A robotic mower's front wheel shows a coloured ring round its grey cover and a coloured panel in each of the cover's five pockets. Design what supplies that colour, 60,000 a year. Depths count from the wheel's outer face, radii from its axis. The wheel core has a flat web 25.5 deep inside a rim of at least 99.3 mm radius. The cover's side grows from 95 mm radius at the face to 95.4 at its foot, 24 deep. Its pocket floors, 22 to 24 deep, have openings that clear by 0.2 mm a six-sided outline with half widths of 2.6, 9.4 and 5 mm at radii 21, 54 and 80.6. Five 2.9 mm screws pass from the web into the cover at radius 76, midway between pockets. An 18 mm washer on the axis must stay free. Sun, mud and knocks are normal.

Ring and panels have one colour, so I join them behind the cover and mould them as one piece in ASA, which keeps its colour in sunlight. A 1.5 mm plate fills the space between web and cover. The five cover screws pass it through 3.3 mm holes and clamp it, so it needs no fastening of its own. Its 24 mm centre hole clears the washer.

The rim wall rises to 0.3 mm below the wheel's face. It is 1.9 mm thick there and 2.6 mm at the plate, so it leaves the mould easily, and it stays 0.85 mm clear of the core.

Each panel rises through its opening to a crest 11 mm below the face, where the rim and cover shield it. Solid panels would be almost 19 mm wide and would sink, so they are hollow from behind with walls of mostly 1.7 to 2 mm. Only the narrow tip toward the hub is thicker, 3 to 4 mm, and may sink a little. The gate sits at the back edge, out of sight.

CAD program (CadQuery, mm):

```python
"""Wheel trim."""

import math
import cadquery as cq

THIN = 2
SMALL_CLEAR = 3.3
COVER_R = 95.5
TRIM_R = 98.2
SPOKES = 5
POCKET_DEPTH = 22
INSERT = [(21, 2.6), (54, 9.4), (80.6, 5)]
COVER_SCREW_R = 76


def polar(r, degrees):
    return r * math.cos(math.radians(degrees)), r * math.sin(math.radians(degrees))


def both(half):
    """A whole outline from its half on +Y."""
    return [*half, *((x, -y) for x, y in reversed(half) if y)]


def grown(points, by):
    """A polygon with its sides moved outward."""
    way = math.copysign(1, sum(a[0] * b[1] - a[1] * b[0] for a, b in zip(points, points[1:] + points[:1])))
    out = []
    for a, b, c in zip(points[-1:] + points, points, points[1:] + points[:1]):
        m, n = (cq.Vector(q[1] - p[1], p[0] - q[0], 0).normalized() * way for p, q in ((a, b), (b, c)))
        step = (m + n) * (by / (1 + m.dot(n)))
        out.append((b[0] + step.x, b[1] + step.y))
    return out


def outline(points, z):
    return cq.Wire.makePolygon([cq.Vector(x, y, z) for x, y in points], close=True)


def skin(wires):
    return cq.Solid.makeLoft(wires, True)


def cover_screws():
    return [polar(COVER_SCREW_R, (k + 0.5) * 360 / SPOKES) for k in range(SPOKES)]


def trim_insert(inset):
    (r0, w0), (r1, w1), (r2, w2) = INSERT
    crest = [(r0 + 2, 0.8), (r1, 2.6), (r2 - 3, 1.6)]
    base = -POCKET_DEPTH - THIN
    if inset:
        return skin([
            outline(both([(r0 + 3, 1.3), (r1, w1 - inset), (r2 - inset, w2 - inset)]), base - 3),
            outline(both([(r0 + 4, 1), (r1, w1 - inset - 0.5), (r2 - inset - 0.5, w2 - inset - 0.4)]), base + 7),
            outline(both([(r0 + 6, 0.6), (r1, 2), (r2 - 5, 1)]), base + 11),
        ])
    return skin([
        outline(both(INSERT), base - 1),
        outline(grown(both(INSERT), -0.2), base + 8),
        outline(both(crest), base + 13),
    ])


def around(shape):
    """One copy of a shape for each spoke."""
    return cq.Workplane("XY").polarArray(0, 0, 360, SPOKES).eachpoint(lambda loc: shape.moved(loc))


base = -POCKET_DEPTH - THIN
trim = (
    cq.Workplane("XZ")
    .polyline([
        (COVER_R + 0.8, -0.3),
        (TRIM_R, -0.3),
        (TRIM_R + 0.25, base - 1.5),
        (12, base - 1.5),
        (12, base),
        (COVER_R + 0.3, base),
    ])
    .close()
    .revolve(360, (0, 0, 0), (0, 1, 0))
    .union(around(trim_insert(0)))
    .cut(around(trim_insert(1.6)))
)
screw_holes = (
    cq.Workplane("XY", origin=(0, 0, base + 1))
    .pushPoints(cover_screws())
    .circle(SMALL_CLEAR / 2)
    .extrude(-3)
)

result = trim.cut(screw_holes)
```
